You're drawing the sunken control panel in a toy robot's top. Datum: centre of the dome's top face, y to the rear, depths downward, mm. The dome's opening is a rounded triangle of constant width 74, reaching 42.5 to the rear and 31.5 to the nose; the dome's underside is 1.84 deep there. Three dome bosses for 2.6 screws end 11.2 deep on a 49.5 radius, one at the rear.

Key outlines: power (±6.5,4.3) (±10.5,14.4) (0,20.6); medium (±6.1,-16.9) (±12.1,-7) (±6.1,2.5); fast (8.1,3.5) (14,-6.1) (22.7,-5) (25.5,4.9) (19.7,14.2) (12.5,14.3); slow mirrors fast. They stand 0.4 proud of the panel. Guide them, and stop their flanges 13.6 deep. Their circuit board hangs below, top face 20.6 deep, on 2.2 screws at (±15.5,-15) and (±14.5,20.5). A 155 ball may rest on the opening, reaching 6.9 down. A hand presses the keys with 50 N. Indoor use, 100,000 a year.

A hand on the keys pushes the board down, so the tray's posts are pulled: 50 N over four screws is 12.5 N each if they share it evenly. They don't when the fast or slow key is pressed alone: its middle lies 17 mm to the side and the screws only about 15 mm, so the two posts beside it carry 50 × (15 + 17) / 30 = 53 N, or about 27 N each. Round the screw a post has π/4 × (4.6² − 2.2²) = 12.8 mm² of ABS, which makes 2.1 MPa, far below the 40 MPa or so at which ABS yields. The posts are moulded in one with the panel. They are cored to 1.3 mm under its face, so that the visible side doesn't sink.

ABS is tough enough and takes thread-forming screws. The mould parts at the tray's underside, and its core forms the key guides. Each key has 0.25 mm of play and a guide wall 1.2 mm thick, about 4 to 6 mm deep.

The keys sit in a 56 mm round plate, crowned to a 150 mm radius. Its top lies 7.6 mm down, so a resting ball stays 0.7 mm clear of it, and 0.3 mm clear of the keys. The walls round it lean 1.5° to leave the mould and end 0.16 mm below the dome's underside, so that the ears seat first. Three ears, 2.4 mm thick, reach the dome's bosses.

The part in build123d (millimetres):

```python
"""Recess tray. Here z runs up from the ground under the robot; the brief's datum, the dome's top face, lies at z = 79 (TOP_Z)."""

import math
from build123d import *

DRAFT = 1.0
LEAST_DRAFT = 0.6
SIDES = (1, -1)  # right and left, as seen from in front; the nose points along -y
CASE_CLEAR = 2.8
BOARD_PILOT = 1.75
BOARD_BOSS = 4.6
DOME_ROWS = [(36, 84, 98), (40, 83.2, 97), (47, 79.5, 92.5), (57, 71, 82.5), (64, 62.5, 73), (71, 51.5, 61.5), (76, 42, 52), (79, 35, 46)]
TOP_Z = DOME_ROWS[-1][0]
RECESS_SIDE = 31.5
RECESS_CORNER = 42.5
TRAY_Z, TRAY_WALL, TRAY_TOP = 65.4, 1.6, 77.0
TRAY_EAR_W, TRAY_EAR_T = 9.0, 2.4
TRAY_SCREWS = [(49.5 * math.cos(math.radians(a)), 49.5 * math.sin(math.radians(a))) for a in (90, 210, 330)]
PLATE_D, PLATE_CROWN, PLATE_R = 56.0, 71.4, 150.0  # the ball, lying in the recess, rests on its rim and clears the buttons
PLATE_SEAMS, SEAM_W, SEAM_DEPTH = [(6.1, -16.9, -60), (22.7, -5, -60)], 0.7, 0.3  # x, y and bearing of the panel lines that run out from the buttons' corners
KEY_PLAY = 0.25
FAST_KEY = [(8.1, 3.5), (14, -6.1), (22.7, -5), (25.5, 4.9), (19.7, 14.2), (12.5, 14.3)]
KEYS = {
    "Power": [(-6.5, 4.3), (6.5, 4.3), (10.5, 14.4), (0, 20.6), (-10.5, 14.4)],
    "Slow": [(-x, y) for x, y in reversed(FAST_KEY)],
    "Medium": [(-6.1, -16.9), (6.1, -16.9), (12.1, -7), (6.1, 2.5), (-6.1, 2.5), (-12.1, -7)],
    "Fast": FAST_KEY,
}
KEY_STEM_Z = 63.4
TACT_H = 5.0
KEY_BOARD_TOP = KEY_STEM_Z - TACT_H
KEY_SCREWS = [(15.5, -15), (-15.5, -15), (14.5, 20.5), (-14.5, 20.5)]
PILOT_FLOOR = 1.3  # the board's posts are cored up into the plate, so that its face does not sink


def tan(degrees):
    return math.tan(math.radians(degrees))


def polar(r, degrees, z=0.0):
    return Vector(r * math.cos(math.radians(degrees)), r * math.sin(math.radians(degrees)), z)


def rect(x0, y0, x1, y1, r=0.0):
    (x0, x1), (y0, y1) = sorted((x0, x1)), sorted((y0, y1))
    return [(x0, y0, r), (x1, y0, r), (x1, y1, r), (x0, y1, r)]


def outline(points, z=0.0, inset=0.0):
    """A closed wire through (x, y) or (x, y, corner radius), anticlockwise, moved in by inset (one number, or one for each edge)."""
    count, corners = len(points), []
    insets = inset if isinstance(inset, list) else [inset] * count
    for k, point in enumerate(points):
        before, here, after = (Vector(*points[(k + j) % count][:2], z) for j in (-1, 0, 1))
        a, b = (here - before).normalized(), (after - here).normalized()
        turn = a.cross(b).Z
        here += (b * insets[k - 1] - a * insets[k]) / turn
        if len(point) < 3 or not point[2]:
            corners.append([here])
            continue
        r, half = max(point[2] - math.copysign(1, turn) * insets[k], 0.1), math.acos(a.dot(b)) / 2
        corners.append([here - a * r * math.tan(half), here + (b - a).normalized() * r * (1 / math.cos(half) - 1), here + b * r * math.tan(half)])
    edges = []
    for corner, following in zip(corners, corners[1:] + corners[:1]):
        edges += [Edge.make_three_point_arc(*corner)] if len(corner) == 3 else []
        edges.append(Edge.make_line(corner[-1], following[0]))
    return Wire(edges)


def prism(points, z0, z1, draft=0.0, inset=0.0):
    """The outline at z0, drawn to z1; it narrows on the way by the draft."""
    if not draft:
        return Solid.extrude(Face(outline(points, z0, inset)), (0, 0, z1 - z0))
    return Solid.make_loft([outline(points, z0, inset), outline(points, z1, inset + abs(z1 - z0) * tan(draft))], ruled=True)


def post(x, y, z0, z1, d, draft=0.0):
    """A round post or hole of diameter d at z0; it narrows toward z1 by the draft."""
    base, high = Plane((x, y, z0), z_dir=(0, 0, z1 - z0)), abs(z1 - z0)
    return Solid.make_cone(d / 2, d / 2 - high * tan(draft), high, base) if draft else Solid.make_cylinder(d / 2, high, base)


def pilot(x, y, z0, z1, d):
    """A cored hole for a thread-forming screw, which enters at z0; it measures d where the thread grips."""
    return post(x, y, z0, z1, d + 0.06, LEAST_DRAFT)


def globe(r, top):
    """A sphere whose crown is at the height top, with its seam out of the way underneath."""
    return Solid.make_sphere(r, Plane((0, 0, top - r), x_dir=(0, 0, -1), z_dir=(1, 0, 0)))


def trigon(z, side, corner):
    """A rounded triangle of constant width, of six arcs, with one corner toward +y."""
    reach = (corner - side) / (2 - math.sqrt(3))
    edges = []
    for a in (90, 210, 330):
        edges.append(Edge.make_three_point_arc(*(polar(reach, a, z) + polar(corner - reach, a + k) for k in (-30, 0, 30))))
        edges.append(Edge.make_three_point_arc(*(polar(reach, a + 240, z) + polar(side + reach, a + k) for k in (30, 60, 90))))
    return Wire(edges)


def trigon_prism(z0, z1, side, corner, draft=0.0):
    lean = abs(z1 - z0) * tan(draft)
    return Solid.make_loft([trigon(z0, side, corner), trigon(z1, side - lean, corner - lean)], ruled=True)


def plate_room(depth):
    """What lies depth under the round button plate."""
    return post(0, 0, TRAY_Z - 1, TOP_Z, PLATE_D + 0.2 - 2 * depth, 2) & globe(PLATE_R - depth, PLATE_CROWN - depth)


def key_holes():
    return [prism(points, TRAY_Z, PLATE_CROWN + 1, DRAFT, inset=-KEY_PLAY) for points in KEYS.values()]


floor, ear = TRAY_Z + TRAY_WALL, TRAY_EAR_W / 2
with BuildPart() as tray:
    add(trigon_prism(TRAY_Z, TRAY_TOP, RECESS_SIDE + 1.6, RECESS_CORNER + 1.6, DRAFT))
    for a, (x, y) in zip((90, 210, 330), TRAY_SCREWS):
        add(Rot(0, 0, a) * prism([(38, -ear), (53.5, -ear, 3.8), (53.5, ear, 3.8), (38, ear)], TRAY_Z, TRAY_Z + TRAY_EAR_T, 2))
        add(post(x, y, TRAY_Z, TRAY_Z + TRAY_EAR_T, CASE_CLEAR), mode=Mode.SUBTRACT)
    add(trigon_prism(TRAY_TOP, floor, RECESS_SIDE, RECESS_CORNER, 1.5), mode=Mode.SUBTRACT)
    for a in (30, 150, 270):
        add(Rot(0, 0, a) * prism(rect(RECESS_SIDE - 2, -1, RECESS_SIDE + 0.8, 1, 0.6), floor, TRAY_TOP, DRAFT))
    add(plate_room(0) & post(0, 0, floor, TOP_Z, 2 * PLATE_D))
    guides = [prism(points, TRAY_Z, TOP_Z, -DRAFT, inset=-KEY_PLAY - 1.2) for points in KEYS.values()]
    posts = [post(x, y, KEY_BOARD_TOP, PLATE_CROWN - 2.8, BOARD_BOSS, -LEAST_DRAFT) for x, y in KEY_SCREWS]
    add(plate_room(TRAY_WALL).cut(*guides), mode=Mode.SUBTRACT)
    add(posts)
    add([pilot(x, y, KEY_BOARD_TOP, TOP_Z, BOARD_PILOT) & globe(PLATE_R - PILOT_FLOOR, PLATE_CROWN - PILOT_FLOOR) for x, y in KEY_SCREWS], mode=Mode.SUBTRACT)
    add(key_holes(), mode=Mode.SUBTRACT)
    seams = [Pos(s * x, y) * Rot(0, 0, 90 + s * (a - 90)) * prism(rect(0, -SEAM_W / 2, 12, SEAM_W / 2), floor, TOP_Z) for x, y, a in PLATE_SEAMS for s in SIDES]
    add([(seam & post(0, 0, floor, TOP_Z, PLATE_D + 1)) - globe(PLATE_R - SEAM_DEPTH, PLATE_CROWN - SEAM_DEPTH) for seam in seams], mode=Mode.SUBTRACT)

result = tray.part
```
